On our slope mower the front of the deck hangs on two M16 rods, each with a coil spring that lets the deck ride up over a stump. We need the piece that centres the spring at each end and passes its force on: four a machine, 1,200 a year.

Datum is the rod's axis. The spring is 36 mm outside, of 3.2 mm wire, with closed ends. It presses with 50 N at rest and about 230 N when squeezed solid; on a higher stump it then carries part of the machine, which weighs 258 kg. At one end your piece bears on an M16 nut, 24 mm across flats. At the other it lies on a milled flat 23 mm wide, between shoulders 40 mm apart. It gets mud, water and constant small movement. The same piece must fit both ends.

Even with the machine's whole 2.5 kN on one seat, the flange is bent with only about 45 N/mm², and C45 stands 300. So strength hardly matters; the piece is shaped by what it has to centre.

The bore is 16.5 mm, free on the M16 rod. A flange 3 mm thick and 38 mm across covers the whole end of the spring and still drops between the 40 mm shoulders with 1 mm each side. The spring's inside is 29.6 mm, so a pilot of 28.6 mm holds it central without gripping. It stands 5 mm high, more than the closed end coil, and its last millimetre is tapered so that the spring finds its way on.

All of it is round, so it is turned from C45 bar, parted off and faced. Zinc plating suits it better than paint, which the spring's end would rub through. The back is plain and flat, so it sits equally well on nut or milled flat.

The model, in FreeCAD:

```python
"""Spring seat."""

import FreeCAD as App
import Part
from FreeCAD import Vector

SPRING_D = 36
SPRING_WIRE = 3.2
SEAT_T = 3
HANGER_HOLE = 16.5


def turned(profile):
    """A half section of (radius, z) turned about z."""
    points = [Vector(r, 0, z) for r, z in profile]
    face = Part.Face(Part.makePolygon(points + points[:1]))
    return face.revolve(Vector(0, 0, 0), Vector(0, 0, 1), 360)


pilot = SPRING_D / 2 - SPRING_WIRE - 0.5
result = turned([
    (HANGER_HOLE / 2, 0),
    (SPRING_D / 2 + 1, 0),
    (SPRING_D / 2 + 1, SEAT_T),
    (pilot, SEAT_T),
    (pilot, SEAT_T + 4),
    (pilot - 1, SEAT_T + 5),
    (HANGER_HOLE / 2, SEAT_T + 5),
])

Part.show(result)
```
